Two places in our analyzer need the same tiny tube connection: one where the sample leaves the steel needle fitting, one where it enters the acrylic measuring cell. Four hundred pieces a year.

The tube is soft, 1.6 mm outside with a 0.5 mm bore. Lab staff push it on and pull it off by hand, with 13 mm of free length in front of the connection. It must stay on and stay airtight at about 0.3 bar of suction.

On the other side, both bodies offer a 1.35 mm hole. Datum: the mouth of that hole, where the tube should stop. A cross channel, up to 1.25 mm wide, has its axis 10 mm inside and must not be covered. The liquid is diluted blood, followed by rinsing solution, so leave no pockets or steps where it could linger. One piece will be fixed in steel, the other in acrylic, both for good.

To keep steps in the flow small, the piece has the tube's own 0.5 mm bore from end to end. Drawn 316 cannula tube already has that bore; it is cut to 14 mm, and the outside is plunge-ground. The steel stands blood, and can be bonded into the steel fitting as well as into the acrylic.

The shank is 1.3 mm across, a slip fit in the hole, and 9 mm long. It ends 1 mm short of the cross channel's axis, so the channel stays open. The slip fit leaves a gap of 0.025 mm round the shank. A weld would close it only at the mouth, and blood would linger in the 9 mm behind; so in the steel fitting too I have the shank bonded with epoxy along its whole length, after any welding on the fitting. The epoxy is spread all round the shank, not in the hole: pushing the shank in then drives the surplus back to the mouth, away from the cross channel, and there it is wiped off, so that the tube still reaches its stop.

The barb is 5 mm long. Its tip of 0.7 mm is 0.2 mm wider than the tube's bore, so staff first widen the tube's soft mouth with a tapered pin; from the tip the cone widens to 0.95 mm over 1.5 mm. Behind that edge the neck drops to 0.75 mm, where the tube closes again and grips. The neck's wall is then 0.125 mm and the tip's 0.1 mm, which is as thin as I would grind it. The step up to 1.3 mm is the tube's stop.

The model, in CadQuery:

```python
"""Sample barb. The sample tube is pushed over it up to the shoulder, which is its origin.

Its shank is bonded with epoxy along its whole length, in steel as in acrylic, so that no blood lingers round it.
"""

import cadquery as cq

NIPPLE_D = 1.3
SAMPLE_BORE = 0.5
BARB_L, SAMPLE_BARB_IN, SAMPLE_BARB_NECK_D, SAMPLE_BARB_D, SAMPLE_BARB_TIP_D, SAMPLE_BARB_CONE = 5, 9, 0.75, 0.95, 0.7, 1.5


def section(*corners):
    """The half section of a round piece from (diameter, z)."""
    return cq.Workplane("XZ").polyline([(d / 2, z) for d, z in corners]).close()


BARB_SHAPE = [(SAMPLE_BARB_NECK_D, 0), (SAMPLE_BARB_NECK_D, BARB_L - SAMPLE_BARB_CONE), (SAMPLE_BARB_D, BARB_L - SAMPLE_BARB_CONE), (SAMPLE_BARB_TIP_D, BARB_L)]

result = section(
    (SAMPLE_BORE, -SAMPLE_BARB_IN), (NIPPLE_D, -SAMPLE_BARB_IN), (NIPPLE_D, 0), *BARB_SHAPE, (SAMPLE_BORE, BARB_L)
).revolve(360, (0, 0, 0), (0, 1, 0))
```
